In each valve of a cornet a carrier rises from the piston, holds the return spring and takes the button's stem; 9,000 are needed a year. Measured from the floor of the piston's counterbore, which is 15.5 mm across and 3 mm deep, a fixed guide 1.5 mm thick crosses the carrier at 7 mm, with a 10.3 mm disc in the middle and two tabs 3.9 mm wide, one narrowed to 2.6 mm at its tip, that reach out to the casing on opposite sides, while a 10 mm spring stands on it and presses up against the stem at 37.5 mm with 1.7 to 3.2 N. The stem has an M11 x 0.5 plug, 4.5 mm long, under a 13 mm collar that seats at 42 mm, and the carrier travels 15 mm down past the guide inside a 17 mm bore, in oil and moist breath.

The guide stands still while this piece moves, so it has to be a tube with two long slots. It is turned from brass C360, 12 mm outside and 10.5 mm inside, which gives the guide's disc 0.1 mm a side and clears the spring.

The slots are 4.2 mm wide and 21 mm long with round ends. Their full-width part is 16.8 mm, just more than the 15 mm stroke plus the 1.5 mm guide. They are cut after the barrel is soldered into the piston, because their direction must agree with the piston's air passages.

A 15.45 mm flange, 1.2 mm thick, centres the foot in the counterbore and gives the solder a face. At the top, an M11 thread in a 12 mm tube would leave only 0.5 mm of wall, so a 13 mm band, 6.5 mm long, brings it to 1 mm. A short cone leads into the band.

The model, in FreeCAD:

```python
"""Spring barrel, upright along z; the floor of the piston's counterbore lies at z = 42."""

import FreeCAD as App
import Part
from FreeCAD import Vector

SOLDER = 0.05
LAP = 3
BALUSTER_TOP = 89
BARREL_THREAD = 11
COLLAR_D = 13
COLLAR_T = 2
FELT_T = 3
PLUG = 4.5
PISTON_TOP = 45
PISTON_BORE = 15.5
HEAD_T = 1.2
BARREL_D, BARREL_BORE, SLOT_W, SLOT_FROM, SLOT_TO = 12, 10.5, 4.2, 47, 68
BAND_D, BAND_L, BAND_RAMP = COLLAR_D, 6.5, 1  # a band round the barrel's top leaves a wall of 1 behind the stem's thread
BARREL_TOP = BALUSTER_TOP - FELT_T - COLLAR_T
SPRING_TO = BARREL_TOP - PLUG

r, seat, foot, band = BARREL_D / 2, (PISTON_BORE - SOLDER) / 2, PISTON_TOP - LAP, BARREL_TOP - BAND_L

x, w = -BARREL_D, SLOT_W / 2
low, high = SLOT_FROM + w, SLOT_TO - w
slot = Part.Face(Part.Wire([
    Part.Arc(Vector(x, -w, low), Vector(x, 0, SLOT_FROM), Vector(x, w, low)).toShape(),
    Part.LineSegment(Vector(x, w, low), Vector(x, w, high)).toShape(),
    Part.Arc(Vector(x, w, high), Vector(x, 0, SLOT_TO), Vector(x, -w, high)).toShape(),
    Part.LineSegment(Vector(x, -w, high), Vector(x, -w, low)).toShape(),
])).extrude(Vector(2 * BARREL_D, 0, 0))

profile = [(0, foot), (seat, foot), (seat, foot + HEAD_T), (r, foot + HEAD_T), (r, band - BAND_RAMP),
           (BAND_D / 2, band), (BAND_D / 2, BARREL_TOP), (0, BARREL_TOP), (0, foot)]
body = Part.Face(Part.makePolygon([Vector(px, 0, pz) for px, pz in profile]))
body = body.revolve(Vector(0, 0, 0), Vector(0, 0, 1), 360)

bore = Part.makeCylinder(BARREL_BORE / 2, BARREL_TOP - foot, Vector(0, 0, foot))
thread = Part.makeCylinder(BARREL_THREAD / 2, BARREL_TOP - (SPRING_TO - 1), Vector(0, 0, SPRING_TO - 1))

result = body.cut(bore).cut(thread).cut(slot).removeSplitter()
Part.show(result)
```
